Ten of these go into every kit, 300,000 a year. It is the metal core of a lead's plug. A soft sleeve, 6.2 mm in diameter, is moulded round it afterwards; take the sleeve's front face as zero. Backward, the sleeve's full-width grip ends at 17 mm. The wire comes in from there, 1.4 mm over its insulation with under 1 mm of bare strands, and is soldered on before moulding.

Forward, the pin enters through a 2.2 mm guide hole into a sprung socket with a 1.92 mm bore, whose gripping part lies between 1.7 and 5.4 mm deep. Some sockets run through a box 17 mm thick, with a plug from each side, and the two pins must not touch. It slides at about 6 N, and children pull on the sleeve. Current is 0.6 A, up to 1.3 A for a moment.

Two pins share 17 mm, so neither may pass 8.5. I make it 8 mm, which leaves a 1 mm gap and still goes right through the gripping zone. The pin is 2 mm in diameter, and its last 0.9 mm narrows to 1 mm to find the socket.

It is headed from brass wire, which upsets well, carries the current easily and takes solder. The heading also forms a collar, 3.2 mm across and 1 mm thick, that starts 3 mm behind the sleeve's face. Without it, a smooth pin could be drawn out of soft plastic; with it, 1.5 mm of sleeve still remains all round.

The tail ends at 14 mm, well inside the grip, in a solder cup 1.1 mm wide and 3 deep. The strands sit in line with the pin, and the joint is no thicker than the pin itself.

CAD program (build123d, mm):

```python
"""Plug pin."""

from build123d import *

PLUG_PIN = 2
PIN_OUT = 8
PIN_IN = 14
PIN_CUP, PIN_CUP_DEPTH = 1.1, 3


def outline(*points, plane=Plane.XY, corner=0):
    with BuildSketch(plane) as sketch:
        with BuildLine():
            Polyline(*points, close=True)
        make_face()
        if corner:
            fillet(sketch.vertices(), corner)
    return sketch.sketch


def half_section(*points):
    """What is revolved about z, as (diameter, height)."""
    return outline(*[(diameter / 2, z) for diameter, z in points], plane=Plane.XZ)


PLUG_PIN_SECTION = [(0, PIN_IN - PIN_CUP_DEPTH), (PIN_CUP, PIN_IN - PIN_CUP_DEPTH), (PIN_CUP, PIN_IN), (PLUG_PIN, PIN_IN), (PLUG_PIN, 4), (3.2, 4), (3.2, 3),
                    (PLUG_PIN, 3), (PLUG_PIN, 0.9 - PIN_OUT), (1, -PIN_OUT), (0, -PIN_OUT)]  # its tail is a solder cup

with BuildPart() as part:
    revolve(half_section(*PLUG_PIN_SECTION))

result = part.part
```
